- Closes the back of a pulling sleeve in a hand riveter and backs up its spring; the user takes it out to change worn jaws.
- Datum: the sleeve's back face, z = 0, on its axis.
- Sleeve: 16 mm outside. Thread M10 × 1 from z = -2 to -9.5, with a plain 10.3 mm recess before it; below that a 9 mm bore.
- Spring: 8.2 mm outside, 6.4 inside, to be seated at z = -7.5. It pushes with 21 to 26 N, and no other load reaches this part.
- Spent mandrels, up to 2.95 mm thick, slide back through the spring and must drop out here without catching.
- Tool for it: the flat tab of a wrench, 9.6 mm wide and 1.5 mm thick.
- 100,000 a year.

With only 26 N to hold, strength doesn't matter and cost does. So the screw is cold headed in soft C10C, with bore, funnel and slot formed in the same blows. The thread is rolled and the piece blackened.

Stubs come out of a spring 6.4 mm wide. The tip therefore opens at 7 mm and narrows over 2.5 mm to a 4.5 mm bore, which leaves no ledge to catch on. The rim round the funnel is still wide enough to seat the spring.

The shank is 7.5 mm long and puts the spring's seat where it is needed. Its first millimetre under the head is left plain, as a run-out for the rolled thread, and lies in the sleeve's recess.

The head is 14 mm across and 3 mm high, and stops on the sleeve's back face. Its slot is 1.8 mm wide and deep, right across, so the tab drives on both sides of the bore.

The part in FreeCAD (millimetres):

```python
"""Case screw."""

import FreeCAD as App
import Part
from FreeCAD import Vector

SCREW_THREAD, SCREW_PITCH, SCREW_LENGTH, SCREW_HEAD_D, SCREW_HEAD, SCREW_SLOT = 10, 1, 7.5, 14, 3, (1.8, 1.8)  # M10 x 1
SCREW_BORE, FUNNEL_D, FUNNEL_DEPTH = 4.5, 7, 2.5


def turned(profile):
    points = [Vector(r, 0, z) for r, z in profile]
    face = Part.Face(Part.makePolygon(points + points[:1]))
    return face.revolve(Vector(0, 0, 0), Vector(0, 0, 1), 360)


def rolled_blank(thread, pitch):
    """Radius of the plain shank next to a rolled thread."""
    return (thread - 0.65 * pitch) / 2


def screw_profile():
    """The case screw before it is pierced, slotted and threaded: the head's underside at z = 0, and in its tip a funnel for the spent mandrel."""
    neck, head = rolled_blank(SCREW_THREAD, SCREW_PITCH), SCREW_HEAD_D / 2
    return [(0, FUNNEL_DEPTH - SCREW_LENGTH), (SCREW_BORE / 2, FUNNEL_DEPTH - SCREW_LENGTH), (FUNNEL_D / 2, -SCREW_LENGTH), (neck, -SCREW_LENGTH), (neck, 0),
            (head, 0), (head, SCREW_HEAD - 0.5), (head - 0.5, SCREW_HEAD), (0, SCREW_HEAD)]


tip = Vector(0, 0, -SCREW_LENGTH)
thread = Part.makeCylinder(SCREW_THREAD / 2, SCREW_LENGTH - SCREW_PITCH, tip).cut(
    Part.makeCylinder(FUNNEL_D / 2 + 0.5, SCREW_LENGTH - SCREW_PITCH, tip)
)
slot = Part.makeBox(
    SCREW_HEAD_D + 1, SCREW_SLOT[0], 2 * SCREW_SLOT[1],
    Vector(-(SCREW_HEAD_D + 1) / 2, -SCREW_SLOT[0] / 2, SCREW_HEAD - SCREW_SLOT[1]),
)
bore = Part.makeCylinder(SCREW_BORE / 2, SCREW_LENGTH + SCREW_HEAD + 2, Vector(0, 0, -SCREW_LENGTH - 1))

screw = turned(screw_profile()).fuse(thread).removeSplitter()
screw = screw.cut(slot)
screw = screw.cut(bore)  # lets the spent mandrel out

result = screw.removeSplitter()
Part.show(result)
```
